- The plate that joins all parts of a floor scrubber's squeegee and forms the roof of its suction channel.
- Datum: the suction outlet's centre. The outlet is a 40 mm tube, 1.5 mm thick, that stands on the plate and leans 25° forward. y runs rearward.
- Two upright walls, 5 mm thick, stand under it. Their outer faces are arcs: the front one of radius 500 about y −522, the rear one of radius 400 about y −378. Blades and clamp strips add 4.5 mm outside each.
- M8 threads for two hand knobs at x ±75, y −7, and for two caster stems at x ±190, y 15.
- Two 60 mm guide rollers turn on shoulder screws with M8 ends at x ±288, y −131.
- Suction up to 0.15 bar; knocks on the rollers along walls.
- Always wet, with detergent. 200 a year.

The walls' two arcs draw the plate: a crescent, 54 mm wide in the middle and narrowing toward the ends. Its edges run 5 mm outside the walls' faces and so cover blades and clamp strips.

Some neighbours lie outside the crescent. The casters have to run behind the rear blade, so two 40 mm wide tabs reach back to them. A round ear of 21 mm radius carries each roller's screw, and stays inside the roller's rim so that only the roller touches the wall.

The plate is 4 mm stainless steel, laser cut and left flat. Suction on the channel pulls it down with about 14,000 mm² × 0.015 = 210 N, and the walls welded under it stiffen it like ribs. The hole under the outlet is 37 mm, the tube's bore. The channel is only 34 mm wide there, so each wall's top reaches 1.5 mm into the hole; together they cover 3% of it, which hardly throttles the air. Holes of 10.5 mm take M8 weld nuts, because 4 mm is too thin for threads that are undone daily. Pickling after welding takes off the heat tint, and passivating then restores the steel's resistance to rust.

The model, in FreeCAD:

```python
"""Squeegee carrier. The outlet's centre lies at y = 615, and the plate's underside at z = 49."""

import FreeCAD as App
import Part
from FreeCAD import Vector

SHOULDER_HOLE = 8.3
REAR_ARC, FRONT_ARC = (237, 400, 46), (93, 500, 34)  # centre y, radius of the blade's seat, half angle
CARRIER_Z = 49
CARRIER_T = 4
CARRIER_TOP = CARRIER_Z + CARRIER_T
OUTLET_Y = 615
OUTLET_D = 40
OUTLET_WALL = 1.5
KNOB_X, KNOB_Y = 75, 608
SQUEEGEE_WHEEL, END_ROLLER = (190, 630), (288, 484)
SIDES = (-1, 1)
WELD_HOLE = {6: 8, 8: 10.5}  # for weld nuts to DIN 929


def rod(diameter, z0, z1, at=Vector()):
    """A cylinder along the place's z axis."""
    return Part.makeCylinder(diameter / 2, abs(z1 - z0), at + Vector(0, 0, min(z0, z1)))


def drill(shape, spots, diameter, depth, above=1):
    """Cuts holes into the shape, down from each spot."""
    return shape.cut([rod(diameter, above, -depth, at) for at in spots])


STEM_NUTS = [Vector(s * SQUEEGEE_WHEEL[0], SQUEEGEE_WHEEL[1], CARRIER_TOP) for s in SIDES]
END_ROLLER_AT = [Vector(s * END_ROLLER[0], END_ROLLER[1], CARRIER_TOP) for s in SIDES]
KNOB_AT = [Vector(s * KNOB_X, KNOB_Y, CARRIER_TOP) for s in SIDES]

part = rod(2 * (REAR_ARC[1] + 5), CARRIER_Z, CARRIER_TOP, Vector(0, REAR_ARC[0], 0))
part = part.cut(rod(2 * (FRONT_ARC[1] - 5), CARRIER_Z - 1, CARRIER_TOP + 1, Vector(0, FRONT_ARC[0], 0)))
half_width = END_ROLLER[0] + 10
part = part.common(Part.makeBox(2 * half_width, 700 - END_ROLLER[1], CARRIER_T,
                                Vector(-half_width, END_ROLLER[1], CARRIER_Z)))

pads = []
for s in SIDES:
    x, y = s * SQUEEGEE_WHEEL[0], SQUEEGEE_WHEEL[1]
    tab = Part.makeBox(40, 73, CARRIER_T, Vector(x - 20, y - 58, CARRIER_Z))
    corners = [e for e in tab.Edges if e.Length < CARRIER_T + 1 and e.CenterOfMass.y > y]
    pads.append(tab.makeFillet(8, corners))

    centre = Vector(s * (END_ROLLER[0] - 3), END_ROLLER[1] + 6, 0)
    end = rod(2 * 21, CARRIER_Z, CARRIER_TOP, centre)
    end.rotate(centre, Vector(0, 0, 1), 90)  # keeps the cylinder's seam inside the plate
    pads.append(end)
part = part.multiFuse(pads).removeSplitter()

part = part.cut(rod(OUTLET_D - 2 * OUTLET_WALL, CARRIER_Z - 1, CARRIER_TOP + 1, Vector(0, OUTLET_Y, 0)))
part = drill(part, KNOB_AT + STEM_NUTS, WELD_HOLE[8], CARRIER_T + 1)
part = drill(part, END_ROLLER_AT, SHOULDER_HOLE, CARRIER_T + 1)

result = part
Part.show(result)
```
